Please close the upstream end of a small underwater thruster pod with a smooth fairing. Zero is the pod's end face on its axis, in millimetres upstream.

The pod is 30.7 across there. It has two bosses for 2.2 x 9.5 screws, 11 either side of the axis, with pilot holes 8 deep. Inside the fairing turn a shaft end that reaches 6.0 and an 8 mm collar that reaches 5.4; the collar's set screw stands out to radius 5.

Flow comes at up to about 1.5 m/s. When the drone is set down on deck, a fairing can take about 20 N at 30° to its axis. It floods, in fresh water and the sea. Four of the pods point this end down, 30° from the vertical, and two lie level. The drone has six pods, which makes 24,000 a year.

A blunt dome 19.3 mm long carries the flow from the hole in its tip to the pod's 30.7 mm without a step. It also leaves the shaft end and collar well clear inside.

The wall is 1.6 mm at the rim and thickens to about 2.2 mm at the tip. It is moulded in PBT-GF30, which keeps its size in water. The parting and the gate are at the rim, so the outside is free of marks and the dome's own shape gives the draft.

The screws enter from upstream. Their heads sit at the bottom of 4.6 mm counterbores, 2.5 mm from the joint, so 7 mm of the 9.5 mm screw reaches into the pod's 8 mm pilot. Round each counterbore the inside is filled to 7 mm across. Those columns come no nearer to the axis than about 7.5 mm, and the set screw turns at 5 mm.

The fairing floods and drains through a 4 mm hole in the tip and two notches in the rim, 3 mm wide and 2 mm high, midway between the screws. The screws fill their own holes, so without these openings the level pods would keep air, and those that point down would keep water after a dive. In the level pods the upper notch lies 30° from the top, and less than 0.2 cm³ of air stays above it. The hole and the notches are cored along the axis, and the gate stands clear of the notches.

The pod itself is hollow for another 18 mm beyond the joint. In two of the pods that point down, the opening beside the motor lead is on the low side of that hollow, and nearly 3 cm³ of air would stay there. The pod's designer is asked for a 4 mm hole through the web that closes the hollow, 11 from the axis and opposite the lead.

The model, in FreeCAD:

```python
"""Nose cone. The pod's end face lies at z = -53, and upstream is toward -z."""

from math import radians, tan

import FreeCAD as App
import Part
from FreeCAD import Vector

SMALL_CLEAR = 2.4
POD_END_R = 15.35
POD_WALL = 1.6
NOSE_BASE = -53
NOSE_TIP = -73
NOSE_SCREW_R, NOSE_SEAT = 11, 2.5
NOSE_DRAIN_D, NOSE_NOTCH_W, NOSE_NOTCH_H = 4, 3, 2  # the cone floods and drains by a hole in its tip and two notches in its rim
SIDES = (1, -1)


def peg(d, z0, z1, x=0, y=0, draft=0):
    """An upright round feature, d across at z0, that widens toward z1 by the draft."""
    start, direction, h = Vector(x, y, z0), Vector(0, 0, z1 - z0), abs(z1 - z0)
    if draft:
        return Part.makeCone(d / 2, d / 2 + h * tan(radians(draft)), h, start, direction)
    return Part.makeCylinder(d / 2, h, start, direction)


NOSE_SCREWS = [(0, s * NOSE_SCREW_R) for s in SIDES]


def dome(inset, base, tip, poles):
    """A pod's end; poles are shares of its radius and length."""
    length = tip - base - inset * 1.4 * (1 if tip > base else -1)
    points = [Vector((POD_END_R - inset) * r, 0, base + length * z) for r, z in ((1, 0), *poles, (0, 1))]
    curve = Part.BezierCurve()
    curve.setPoles(points)
    lines = Part.makePolygon([points[-1], Vector(0, 0, base), points[0]])
    profile = Part.Face(Part.Wire([curve.toShape(), *lines.Edges]))
    return profile.revolve(Vector(0, 0, 0), Vector(0, 0, 1), 360)


def nose_dome(inset):
    return dome(inset, NOSE_BASE, NOSE_TIP, [(0.98, 0.5), (0.5, 0.9)])


def nose_counterbores():
    return [peg(4.6, NOSE_BASE - NOSE_SEAT, NOSE_TIP, x, y, 0.6) for x, y in NOSE_SCREWS]


cone = nose_dome(0)
cone = cone.cut(nose_dome(POD_WALL).cut([peg(7, NOSE_BASE, NOSE_TIP, x, y, 0.6) for x, y in NOSE_SCREWS]))
cone = cone.cut(nose_counterbores())
cone = cone.cut([peg(SMALL_CLEAR, NOSE_BASE, NOSE_TIP, x, y) for x, y in NOSE_SCREWS])
cone = cone.cut(peg(NOSE_DRAIN_D, NOSE_BASE, NOSE_TIP - 1))
# one bar cuts both notches, midway between the screws
bar_length = 2 * POD_END_R + 1
cone = cone.cut(Part.makeBox(bar_length, NOSE_NOTCH_W, 2 * NOSE_NOTCH_H,
                             Vector(-bar_length / 2, -NOSE_NOTCH_W / 2, NOSE_BASE - NOSE_NOTCH_H)))

result = cone.removeSplitter()
Part.show(result)
```
